Before a servo stator is wound, the front end of its iron needs a cover that keeps wire off the metal and holds the coil heads in place. Heights are from the iron's end face, angles from the first tooth.
- Iron: bore 21, twelve teeth 2.5 wide, slots from 11.2 to 15.45 measured along the tooth, with corners of 0.2 radius and mouths 1.4 wide at the bore.
- Peg holes in the iron: 1.0 diameter, at 16.25 radius, at 0°, 150° and 210°.
- Paper slot liners come up through the slots close to the iron and fold over this part, 0.15 thick with their play. Coil heads 1.8 high lie on them.
- Around it: a metal bore of 34.5. In front: an end shield's insulation at 3.12.
- Inside: a rotor of 20.42 diameter.
- 200 V winding at about 100 °C; the part must not feed a flame.
- 30,000 a year.

PBT with 30 % glass, flame rated V0, stays stiff under winding tension and at 100 °C, and it moulds in thin walls.

The part repeats the iron's outline, set back 0.05 mm so that no edge stands in the liners' way. A 0.8 mm floor covers each tooth. Lips about 0.8 mm thick at the bore and a rim outside form the channel for the coil heads. The rim is 33.7 mm across, 0.4 mm clear of the metal all round, and still 0.8 mm thick behind the slots where it meets the iron.

Floor, paper and coil reach 0.8 + 0.15 + 1.8 = 2.75 mm. Lips and rim are 2.9 mm high, so they stand just above the wire and leave 0.22 mm to the end shield's insulation.

Three tapered pegs, 0.85 mm thick and 1.3 mm long, hold it while it is wound. Their uneven spacing allows one angle only.

Glass-filled PBT shrinks onto the mould's cores, and upright lips, rim and slot walls would drag on them. So these walls have 0.5° of draft on each side, thinning away from the iron. Over 2.9 mm that takes off 0.025 mm a side. The channel's outer wall also stands 0.02 mm behind the slots' backs, so that no slot's edge runs up the rim. At its top behind the slots the rim is 0.8 - 2 x 0.025 - 0.02 = 0.73 mm thick.

The model, in CadQuery:

```python
"""End insulator."""

import math
import cadquery as cq

DRAFT = 1.5
WALL_DRAFT = 0.5  # lips, rim and slot walls thin away from the iron
SLOTS = 12
STATOR_BORE = 21
TOOTH_STEP = 360 / SLOTS
HALF_STEP = TOOTH_STEP / 2
TOOTH_W, SLOT_OPENING, SLOT_CORNER_R = 2.5, 1.4, 0.2
SLOT_IN, SLOT_OUT = 11.2, 15.45  # along the tooth
PEG_CIRCLE_R = 16.25
PEG_D = 0.85
PEG_L = 1.3
PEG_TEETH = (0, 5, 7)
LINER_PLAY = 0.02
INSULATOR_D, INSULATOR_T, INSULATOR_H, INSULATOR_PLAY = 33.7, 0.8, 2.9, 0.05
LIP_OUT = STATOR_BORE / 2 + INSULATOR_PLAY + INSULATOR_T + LINER_PLAY


def polar(r, angle):
    return r * math.cos(math.radians(angle)), r * math.sin(math.radians(angle))


def lean(height, angle):
    return height * math.tan(math.radians(angle))


def turned(point, angle):
    cos, sin = polar(1, angle)
    return point[0] * cos - point[1] * sin, point[0] * sin + point[1] * cos


def slot_side(inset=0):
    """One side of a stator slot about +X, from the bore through the mouth to the middle of its back"""
    mouth, flank, slant = SLOT_OPENING / 2 - inset, -TOOTH_W / 2 - inset, math.cos(math.radians(HALF_STEP))
    return [(STATOR_BORE / 2 - 1, mouth), ((SLOT_IN + inset) / slant - lean(mouth, HALF_STEP), mouth),
            turned((SLOT_IN + inset, flank), HALF_STEP), turned((SLOT_OUT - inset, flank), HALF_STEP), ((SLOT_OUT - inset) / slant, 0)]


def slot_outline(inset=0):
    side = slot_side(inset)
    points = [(x, -y) for x, y in side[:-1]] + side[::-1]
    outline = cq.Wire.makePolygon([cq.Vector(x, y, 0) for x, y in points], close=True)
    corners = [v for v in outline.Vertices() if abs(v.Y) > SLOT_OPENING]
    return outline.fillet2D(SLOT_CORNER_R - inset, corners)


PEGS = [polar(PEG_CIRCLE_R, tooth * TOOTH_STEP) for tooth in PEG_TEETH]


def toothed_body(outside, setback, height):
    """The stator's section with bore and slots larger by `setback`, raised to `height` with draft on every wall"""
    top = slot_outline(-setback - lean(height, WALL_DRAFT)).moved(cq.Location(cq.Vector(0, 0, height)))
    slot = cq.Workplane(obj=cq.Solid.makeLoft([slot_outline(-setback), top], True))
    bore = cq.Workplane("XY").circle(STATOR_BORE / 2 + setback).extrude(height, taper=-WALL_DRAFT)
    body = cq.Workplane("XY").circle(outside / 2).extrude(height, taper=WALL_DRAFT).cut(bore)
    for k in range(SLOTS):
        body = body.cut(slot.rotate((0, 0, 0), (0, 0, 1), HALF_STEP + k * TOOTH_STEP))
    return body


def tooth_polygon(flat_r, z):
    """A polygon with a flat square to each tooth, `flat_r` from the axis"""
    corner_r = flat_r / math.cos(math.radians(HALF_STEP))
    corners = [polar(corner_r, HALF_STEP + k * TOOTH_STEP) for k in range(SLOTS)]
    return cq.Wire.makePolygon([cq.Vector(x, y, z) for x, y in corners], close=True)


def tooth_prism(flat_r, top_flat_r):
    bottom = tooth_polygon(flat_r, INSULATOR_T)
    top = tooth_polygon(top_flat_r, INSULATOR_T + INSULATOR_H)
    return cq.Workplane(obj=cq.Solid.makeLoft([bottom, top], True))


# the channel, whose outer wall stands just behind the slots' leaning backs
wall_lean = lean(INSULATOR_H, WALL_DRAFT)
channel_out = SLOT_OUT + INSULATOR_PLAY + wall_lean
channel = tooth_prism(channel_out, channel_out + wall_lean).cut(tooth_prism(LIP_OUT, LIP_OUT - wall_lean))

pegs = cq.Workplane("XY").pushPoints(PEGS).circle(PEG_D / 2).extrude(-PEG_L, taper=DRAFT)

result = toothed_body(INSULATOR_D, INSULATOR_PLAY, INSULATOR_H).cut(channel).union(pegs)
```
